Pressure in a mug press is set by a screw between a sliding plunger and the bar that it pushes. Design that screw. Datum: the plunger's front face.

- The plunger has an M12 x 1.75 hole, threaded 53 mm deep and drilled to 58 mm.
- The bar must be adjustable over 30 mm, with at least 12 mm of thread still engaged at the far end.
- A plastic knob, 13.5 mm long, is moulded round the screw between plunger and bar, and must turn with it.
- The bar turns freely on the screw's end, in an 8 mm bore 7.5 mm long. An M4 washer and screw keep it on.
- Thrust is 600 N, with a bending moment of 12 Nm where the screw leaves the plunger.
- 3,000 a year, 40 pressings a day.

Every surface is round about one axis, so the part is turned from C45 bar and zinc plated. The threaded end is 50 mm long: wound out by 30 mm, it still has well over 12 mm in the plunger.

A thread running up to a sharp shoulder would crack first under the 12 Nm. It ends instead in a groove 4 mm wide and 9.4 mm in diameter, with 1 mm corner radii. The nominal stress there is 12,000 / 81.5 = 147 MPa from bending plus 9 MPa from thrust.

A 16 mm collar, 1.5 mm thick, meets the plunger's face and backs the knob. The length beyond it, 12 mm in diameter, is knurled to hold the plastic, and its end is the shoulder that pushes the bar. The tip is 7.94 mm in diameter and 7.8 mm long, so the washer clamps on the tip and leaves the bar 0.3 mm of end play. Its M4 hole is threaded 9 mm deep.

The part in FreeCAD (millimetres):

```python
"""Spindle."""

import math

import FreeCAD as App
import Part
from FreeCAD import Vector

DRILL_CONE = 0.6  # a drill's point, per mm of radius
PITCH = {3: 0.5, 4: 0.7, 5: 0.8, 8: 1.25, 12: 1.75}
PLUNGER_HOLE = (12, 53, 58)
SPINDLE_L, COLLAR, KNURL, TIP_D, TIP_L, TIP_HOLE = 50, (16, 1.5), (12, 16), 7.94, 7.8, (4, 9, 11.5)
SPINDLE_RELIEF, RELIEF_D, RELIEF_R = 4, 9.4, 1  # a rounded groove, as the spindle is bent with 12 Nm where it leaves the plunger


def polyline(points):
    """A wire through (x, z) points in the XZ plane."""
    return Part.makePolygon([Vector(x, 0, z) for x, z in points])


def revolved(wire):
    """The solid of a closed profile turned about the z axis."""
    return Part.Face(wire).revolve(Vector(0, 0, 0), Vector(0, 0, 1), 360)


def tapped(d, thread, depth):
    """The room of a blind tapped hole, from z = 0 down."""
    core = (d - PITCH[d]) / 2
    return revolved(
        polyline([(0, 0), (d / 2, 0), (d / 2, -thread), (core, -thread), (core, -depth), (0, -depth - DRILL_CONE * core), (0, 0)])
    )


hole, r, tip = tapped(*TIP_HOLE), PLUNGER_HOLE[0] / 2, KNURL[1] + TIP_L

shank = polyline([
    (0, -SPINDLE_L),
    (r - 1.2, -SPINDLE_L),
    (r, 1.2 - SPINDLE_L),
    (r, -SPINDLE_RELIEF),
    (RELIEF_D / 2 + RELIEF_R, -SPINDLE_RELIEF),
])

groove_r, arc_x = RELIEF_D / 2, RELIEF_D / 2 + RELIEF_R
mid = RELIEF_R * math.sqrt(0.5)
groove = [
    Part.Arc(
        Vector(arc_x, 0, -SPINDLE_RELIEF),
        Vector(arc_x - mid, 0, RELIEF_R - SPINDLE_RELIEF - mid),
        Vector(groove_r, 0, RELIEF_R - SPINDLE_RELIEF),
    ).toShape(),
    Part.LineSegment(Vector(groove_r, 0, RELIEF_R - SPINDLE_RELIEF), Vector(groove_r, 0, -RELIEF_R)).toShape(),
    Part.Arc(
        Vector(groove_r, 0, -RELIEF_R),
        Vector(arc_x - mid, 0, mid - RELIEF_R),
        Vector(arc_x, 0, 0),
    ).toShape(),
]

head = polyline([
    (arc_x, 0),
    (COLLAR[0] / 2, 0),
    (COLLAR[0] / 2, COLLAR[1]),
    (KNURL[0] / 2, COLLAR[1]),
    (KNURL[0] / 2, KNURL[1]),
    (TIP_D / 2, KNURL[1]),
    (TIP_D / 2, tip - 0.4),
    (TIP_D / 2 - 0.4, tip),
    (0, tip),
    (0, -SPINDLE_L),
])

spindle = revolved(Part.Wire(shank.Edges + groove + head.Edges)).cut(hole.translated(Vector(0, 0, tip)))

result = spindle
Part.show(result)
```
